Between a video transmitter and the plastic tray that holds it we want something soft, to stop rattle and keep the transmitter up against its two snap hooks. The tray's inside is 20.4 mm square. The gap from its floor to the transmitter's shield can is 1.4 mm with the hooks engaged. The can covers 20 x 18 mm, and a heat sink 13 mm square hangs from its middle down through a 14 mm square window in the tray's floor; air must reach the fins. The transmitter and sink weigh 5.3 g. The can runs warm. One to a craft, 3,000 a year.

With only 5.3 g to carry, the pad needs a gentle push over a wide tolerance, not stiffness. Sponge rubber gives that where solid rubber would overload the snap hooks.

I take 2 mm sheet for the 1.4 mm gap. The 0.6 mm squeeze, 30 %, still leaves some push if the mouldings come out a few tenths off.

The outline is 20 mm square with 1.5 mm corners, so it drops into the tray and can't wander. A 14 mm window matches the tray's and leaves a border 3 mm wide, with the fins open to the air. The can presses on the border's full width along two sides, and on 2 mm of it along the other two, where the can is only 18 mm across. A flat shape like this is die-cut from sheet in one stroke. The tray and the can trap it, so it needs no adhesive.

CAD program (build123d, mm):

```python
"""Transmitter pad."""

from build123d import *

VTX_SIDE = 20
SINK_WINDOW = 14
VTX_PAD_T = 2


def sink_window():
    """The transmitter's heat sink hangs through this opening in the pad and the like one in the tray's floor."""
    with BuildSketch() as window:
        RectangleRounded(SINK_WINDOW, SINK_WINDOW, 0.8)
    return window.sketch


def transmitter_pad_outline():
    with BuildSketch() as pad:
        RectangleRounded(VTX_SIDE, VTX_SIDE, 1.5)
        add(sink_window(), mode=Mode.SUBTRACT)
    return pad.sketch


with BuildPart() as pad:
    extrude(transmitter_pad_outline(), VTX_PAD_T)

result = pad.part
```
